- Job: tie the upper and lower skin of an unmanned aircraft's centre wing to each other and to the front of its spar, so that the thin skins keep their shape.
- Datum: the wing's leading edge, its chord line and the aircraft's middle.
- The spar's front face lies 34 mm behind the leading edge, from 9.1 mm below the chord line to 16.5 mm above it. Its edges are rounded to 2 mm, so it is flat from 7 mm below to 14.8 mm above.
- Just ahead of that face, 32.4 mm behind the leading edge, the skins' inner surfaces lie 9.1 mm below and 19.6 mm above the chord line. The upper one rises to 20.0 mm at the face. They are constant along the span.
- A rib face at 61 mm from the middle and another at 810 mm bound the length. No rib crosses between them.
- Load: in the worst gust the air pulls on the skins with about 1 kPa. This part serves a strip some 45 mm wide.
- Every gram counts.
- 120 a year: one each side, 60 aircraft.

The load is tiny: 1 kPa over a 45 mm strip is 45 N per metre. What matters is a straight edge against each skin and little mass.

I laser-cut the web from 1.5 mm plywood, which bonds well and needs no tool. It is 727 mm long and 28.4 mm high, which leaves about 0.15 mm for adhesive at the lower skin. The upper skin rises toward the spar and the web's edge is cut square, so the gap there grows from 0.15 mm at the front to 0.5 mm at the back, and the adhesive must fill it. The web starts at the inner rib and stops 22 mm short of the outer one.

Twelve round-ended windows, 45 × 18 mm, take out about 43% of the area. They leave 5 mm along each edge as a bonding strip, and 14 mm bridges between them. A bridge carries 45 × 0.059 = 2.7 N on 21 mm², or 0.13 MPa, so handling sets the sizes and not strength.

The web lies flat on the spar's face and reaches past it, up to the upper skin, which the spar doesn't touch there.

CAD program (CadQuery, mm):

```python
"""Centre web A. Stands between the skins, on the spar's front face; no rib crosses it.

x runs from the aircraft's middle and z from the chord line; its middle plane, y = 0, lies 33.1 behind the leading edge.
"""

import math
import cadquery as cq

SIDES = (1, -1)
GLUE = 0.15  # bond line between a skin and what it covers
PLATE = 10  # hard ribs, rails and collar
WING_ARCS = {1: ((0.02, 0.03), (0.035, 0.1), (0.09, 0.3), (0.25, 0.75), (0.68, 5.1)), -1: ((0.018, 0.018), (0.038, 0.1), (0.1216, 0.55), (0.88, 60))}
CHORD = 260
WING_SKIN = 1.0
SPAR_FRONT = -34
HARD_RIB_X = 56
WEB_T, WEB_EDGE, WEB_BRIDGE, WEB_PITCH = 1.5, 5, 14, 60
BESIDE = WEB_T / 2 + GLUE  # from a spar's face to the middle of the web on it
WEB_Y = SPAR_FRONT + BESIDE
CENTRE_WEB_X = (HARD_RIB_X + PLATE / 2 + GLUE, 788)


def surface_z(side, y):
    """The height of the outside over the chord plane."""
    back, u, z, slope = -y / CHORD, 0, 0, 0
    for length, radius in WING_ARCS[side]:
        end = min(slope + length / radius, math.acos(max(math.cos(slope) - (back - u) / radius, -1)))
        u, z, slope = u + radius * (math.cos(slope) - math.cos(end)), z + radius * (math.sin(end) - math.sin(slope)), end
    return side * z * CHORD


def web_z():
    """Bottom and top of the web."""
    edges = []
    for side in (-1, 1):
        a, b = (side * surface_z(side, WEB_Y + k * WEB_T / 2) for k in SIDES)
        edges.append(side * (min(a, b) - (WING_SKIN + GLUE) * math.hypot(1, (a - b) / WEB_T)))
    return edges


x0, x1 = CENTRE_WEB_X
low, high = web_z()
count = round((x1 - x0) / WEB_PITCH)
pitch = (x1 - x0 - WEB_BRIDGE) / count

result = (
    cq.Workplane("XZ")
    .center((x0 + x1) / 2, (low + high) / 2)
    .rect(x1 - x0, high - low)
    .rarray(pitch, 1, count, 1)
    .slot2D(pitch - WEB_BRIDGE, round(high - low - 2 * WEB_EDGE))
    .extrude(WEB_T / 2, both=True)
)
```
